Upper half of a drone's slide-in battery case, 50,000 a year. Heights z from the aircraft's floor, y rearward from its centre, in mm.

- Lower half: meets at z 16; 28.6 wide, y −18.8 to 56.8; 1.7 screws rise 3.5 at (±9.3, 50) and (−10.7, −14); side grooves, open toward the cell, x 13.28 to 13.82 and y −8.02 to 44.02 at their floor, z 15.1.
- Deck above: z 22.8, with a channel 1.9 wide, 1.5 deep, at x 4.6. The pack must fit one way up only.
- Cell: 26 wide, 55 long, top z 20.3; it swells by up to 1.2.
- Latch plunger: 8 wide, y 47.55 to 51.35 at its top, z 20; it rises 1.5. Its spring, 3.4 outside and 2.6 inside, pushes up at (0, 49.45) with 5 N at most, and is 10.7 long from z 10.8.
- Lock slider: y 52.65 to 55.65, moves 3 toward +x. Its 4.8 × 2.2 knob passes the tail above z 16. A sprung nub, top z 21.2 at x 1.6, must click at both ends.
- Front socket: 8 wide, top z 18.5.

The cell's swelling sets the roof: its inner face is at z 21.5, 1.2 mm above the cell. With a 1 mm wall the top is at z 22.5, which slides 0.3 mm under the deck. ABS, injection moulded, forms the case and all its guides in one piece.

A rail 1.2 mm wide and 1.5 mm high runs off centre at x 4.6. Turned over, the pack has its rail underneath, where no channel takes it.

A partition keeps the cell away from the moving parts in the tail. Behind it, two cheeks and a cross wall guide the plunger with 0.15 mm of play, and a tapered peg centres the spring. The roof itself stops the plunger after 1.5 mm.

A ridge with 45° flanks hangs down to z 20.75, so the lock's nub must dip 0.45 mm to pass it. The ends of the knob's slot limit the slide to 3 mm. Thin lips enter the lower half's grooves and keep its long sides from bending inward; the lid's own sides have no such stop. Lips 52 mm long would have only 0.02 mm to spare at each end, less than mouldings of that length vary, so they run from y −7.8 to 43.8 and have 0.22 mm. If they were 0.5 mm thick, their outer faces, 27.6 mm apart, would have as little as 0.02 mm to the grooves' walls; they are 0.4 mm thick, x 13.3 to 13.7, for 0.12 mm a side. Small ribs on the tail's flanks give fingers a grip.

The front port narrows upward. From 8.2 mm at z 16 it would come down to 8.03 mm at the socket's top, which leaves 0.01 mm a side: too little for moulded parts. So it is 8.4 mm wide at z 16, for 0.11 mm a side at the top.

CAD program (CadQuery, mm):

```python
"""Battery lid."""

import math
import cadquery as cq

PIN_DRAFT = 0.6
PILOT_D = 1.35
PILOT_DEPTH = 4.6
SIDES = (1, -1)
TAIL_Y = 57
PACK_X = 14.3
PACK_FRONT = -18.8
PACK_WALL = 1.0
PACK_SPLIT = 16
PACK_TOP = 22.5
PACK_ROOF = PACK_TOP - PACK_WALL
PACK = [(PACK_X, PACK_FRONT, 1.5), (PACK_X, 47.8, 4), (10.3, TAIL_Y - 0.2, 3)]
PACK_SCREWS, PACK_BOSS = [(9.3, 50), (-9.3, 50), (-10.7, -14)], 5.6
PACK_LAP, PARTITION = (-7.8, 43.8, 0.4, 0.8), (46.4, 47.4)       # the lid's lips: from, to, thickness, depth; the wall between cell and latch
RAIL_X, RAIL_W, RAIL_H = 4.6, 1.2, 1.5           # on the lid: the pack goes in only one way up
GRIP_YS, GRIP_W, GRIP_H = (50.2, 52.2, 54.2), 0.9, 0.8
LATCH_X = 4
LATCH_FRONT = 47.55
LATCH_PLAY = 0.15
LATCH_CHEEK = 51.35
LATCH_SPRING_D = 3.4
LATCH_WIRE = 0.4
LATCH_SPRING_Y = (LATCH_FRONT + LATCH_CHEEK) / 2
LOCK_FRONT = 52.65
LOCK_T = 3.0
LOCK_TRAVEL = 3
KNOB_W = 4.8
KNOB_H = 2.2
LEAF_Z = 19.4
LEAF_T = 1.1
NUB_X = 1.6
NUB_H = 0.7
NUB_TIP = 0.4
NUB_LIFT = 0.45
CONTACT_Z = 16
CONTACT_W = 8


def pack_plan():
    """The case's rounded outline at the split."""
    half = [(x, y, PACK_SPLIT) for x, y, _ in PACK]
    plan = cq.Wire.makePolygon(half + [(-x, y, z) for x, y, z in half[::-1]], close=True)
    for _, y, r in PACK:
        plan = plan.fillet2D(r, [v for v in plan.Vertices() if abs(v.Center().y - y) < 1e-4])
    return plan


def pad(x0, x1, y0, y1, z0, z1, taper=0.0):
    """A drafted block: the plan holds at z0 and narrows toward z1."""
    return (
        cq.Workplane("XY", origin=((x0 + x1) / 2, (y0 + y1) / 2, z0))
        .rect(abs(x1 - x0), abs(y1 - y0))
        .extrude(z1 - z0, taper=taper)
    )


def boss(places, d, z0, z1, taper=PIN_DRAFT):
    """Round drafted bosses: d holds at z0 and narrows toward z1."""
    h = abs(z1 - z0)
    tip = d / 2 - h * math.tan(math.radians(taper))
    way = cq.Vector(0, 0, math.copysign(1, z1 - z0))
    cones = [cq.Solid.makeCone(d / 2, tip, h, cq.Vector(x, y, z0), way) for x, y in places]
    return cq.Workplane("XY").newObject(cones)


def pack_half(outer, inner):
    """Half of the case, from the split to that outer face: walls, grip ribs on the tail's flanks, the partition behind the cell, and the screws' bosses."""
    (x0, y0, _), (x1, y1, _) = PACK[1:]
    plan = pack_plan()
    cavity = (
        cq.Workplane("XY")
        .add(plan.offset2D(-PACK_WALL)[0])
        .toPending()
        .extrude(inner - PACK_SPLIT, combine=False, taper=PIN_DRAFT)
    )
    case = (
        cq.Workplane("XY")
        .add(plan)
        .toPending()
        .extrude(outer - PACK_SPLIT, combine=False, taper=PIN_DRAFT)
        .cut(cavity)
    )
    for y in GRIP_YS:
        flank = x0 + (y - y0) * (x1 - x0) / (y1 - y0)
        for s in SIDES:
            case = case.union(pad(s * (flank - 0.6), s * (flank + GRIP_H), y - GRIP_W / 2, y + GRIP_W / 2, PACK_SPLIT, outer, PIN_DRAFT))
    reach = PACK_X - PACK_WALL / 2 + 0.03
    case = case.union(pad(-reach, reach, PARTITION[0] - 0.03, PARTITION[1] + 0.03, inner, PACK_SPLIT, 0.5))
    return case.union(boss(PACK_SCREWS, PACK_BOSS, PACK_SPLIT, inner, -PIN_DRAFT))


def make_battery_lid():
    """The upper half: the rail outside; inside, the latch's guides and spring seat, and the ridge that the lock clicks over."""
    guide, side, crest = LATCH_CHEEK + LATCH_PLAY, LATCH_X + LATCH_PLAY, LEAF_Z + LEAF_T + NUB_H - NUB_LIFT
    middle, half = NUB_X + LOCK_TRAVEL / 2, (LOCK_TRAVEL - NUB_TIP) / 2 - NUB_LIFT - 0.02

    pilots = (
        cq.Workplane("XY", origin=(0, 0, PACK_SPLIT))
        .pushPoints(PACK_SCREWS)
        .circle(PILOT_D / 2)
        .extrude(PILOT_DEPTH)
    )
    lid = pack_half(PACK_TOP, PACK_ROOF).cut(pilots)

    lid = lid.union(pad(RAIL_X - RAIL_W / 2, RAIL_X + RAIL_W / 2, PACK_FRONT + 0.3, PACK[2][1] - 0.3, PACK_TOP, PACK_TOP + RAIL_H, 2))
    lid = lid.union(pad(-PACK_SCREWS[0][0] + 1, PACK_SCREWS[0][0] - 1, guide, LOCK_FRONT - 0.1, PACK_ROOF, PACK_SPLIT, 0.5))

    start, end, thick, depth = PACK_LAP
    lip = PACK_X - PACK_WALL
    for s in SIDES:
        lid = lid.union(pad(s * lip, s * (lip + thick), start, end, PACK_SPLIT, PACK_SPLIT - depth))
        lid = lid.union(pad(s * side, s * (side + PACK_WALL), PARTITION[1] - 0.3, guide + 0.3, PACK_ROOF, PACK_SPLIT, 0.5))
    lid = lid.union(boss([(0, LATCH_SPRING_Y)], LATCH_SPRING_D - 2 * LATCH_WIRE - 0.2, PACK_ROOF, PACK_ROOF - 3, 8))

    ridge = [(middle - half, crest), (middle + half, crest), (middle + half + PACK_ROOF - crest, PACK_ROOF), (middle - half - PACK_ROOF + crest, PACK_ROOF)]
    lid = lid.union(
        cq.Workplane("XZ", origin=(0, LOCK_FRONT - 0.5, 0))
        .polyline(ridge)
        .close()
        .extrude(-(LOCK_T + 1))
    )

    lid = lid.cut(pad(-KNOB_W / 2, KNOB_W / 2 + LOCK_TRAVEL, TAIL_Y - 2, TAIL_Y + 1, PACK_SPLIT, PACK_SPLIT + KNOB_H + 0.2))
    port = CONTACT_W / 2 + 0.2   # wider at the split, so that the taper still clears the socket's top
    return lid.cut(pad(-port, port, PACK_FRONT - 1.1, PACK_FRONT + 2.1, PACK_SPLIT, CONTACT_Z + 2.6, 2))


result = make_battery_lid()
```
